- Carries a fuel tank between the two side rails of a skid. There is one under each end of the tank and one under its middle, all from the same drawing: 900 pieces a year.
- The rails' flat webs stand 900 mm apart, and the part spans from one to the other and stays there for good.
- The tank's underside is 30 mm above the floor. The skid stands flat on that floor.
- At each end the tank has a foot of 3.04 mm sheet, level with its underside, which reaches 55 mm out from the end wall. M10 x 20 bolts go down through it, 32 mm outside the wall and 240 mm either side of the skid's centre line.
- Nobody can hold a nut from below.
- The full tank weighs 5.2 kN, and the skid is sometimes lifted with it. The tank is stiff, so the three share this evenly.

Only 30 mm is free under the tank, so this is a shallow channel with its legs down: 140 x 30 mm, folded from 3.04 mm S235 after laser cutting. On the floor, the legs stand and carry the tank directly.

Lifting is the hard case. A third of 5.2 kN, spread over 900 mm, gives 1.73 x 900 / 8 = 195 N m. The section has about 1,500 mm³, so the stress is 130 MPa, against a yield of 235.

The width lets one piece take both tank and foot. With its centre 10 mm outside the tank's end wall, 60 mm lies under the tank, and the foot's 55 mm lies wholly on the rest. Two 12.5 mm holes take the pilots of M10 weld nuts, because the underside can't be reached. There is 27 mm under the top sheet, and the bolts use 14. The piece is turned round for the other end; in the middle its holes stay empty.

CAD program (CadQuery, mm):

```python
"""Floor bearer."""

import cadquery as cq

BEND_R = {0.25: 0.3, 1.52: 2, 1.9: 2, 2.66: 3, 3.04: 4, 4.76: 6, 6.35: 8, 9.53: 12}  # inside bend radius for each gauge
WELD_NUTS = {6: (8, 11, 5, 0.75), 8: (10.5, 14, 6.5, 0.9), 10: (12.5, 17, 8, 1.15)}  # DIN 929: hole, flats, height, pilot
SIDES = (-1, 1)  # near, far
SKID_W = 1100
RAIL_FLANGE = 100
WEB_Y = SKID_W / 2 - RAIL_FLANGE
FLOOR_W, FLOOR_H = 140, 30  # bearers under the tank
TANK_BOLT_OUT, TANK_BOLT_Y, FLOOR_OUT = 32, 240, 10
TRAY_T = 3.04

inner = BEND_R[TRAY_T]

channel = (
    cq.Workplane("XY")
    .box(FLOOR_W - 2 * TRAY_T, 2 * WEB_Y, FLOOR_H - TRAY_T, centered=(True, True, False))
    .edges("|Y and >Z")
    .fillet(inner)
)

bearer = (
    cq.Workplane("XY")
    .box(FLOOR_W, 2 * WEB_Y, FLOOR_H, centered=(True, True, False))
    .edges("|Y and >Z")
    .fillet(inner + TRAY_T)
    .cut(channel)
    .faces(">Z")
    .workplane(origin=(0, 0, 0))
    .pushPoints([(FLOOR_OUT - TANK_BOLT_OUT, s * TANK_BOLT_Y) for s in SIDES])
    .hole(WELD_NUTS[10][0])
)

result = bearer
```
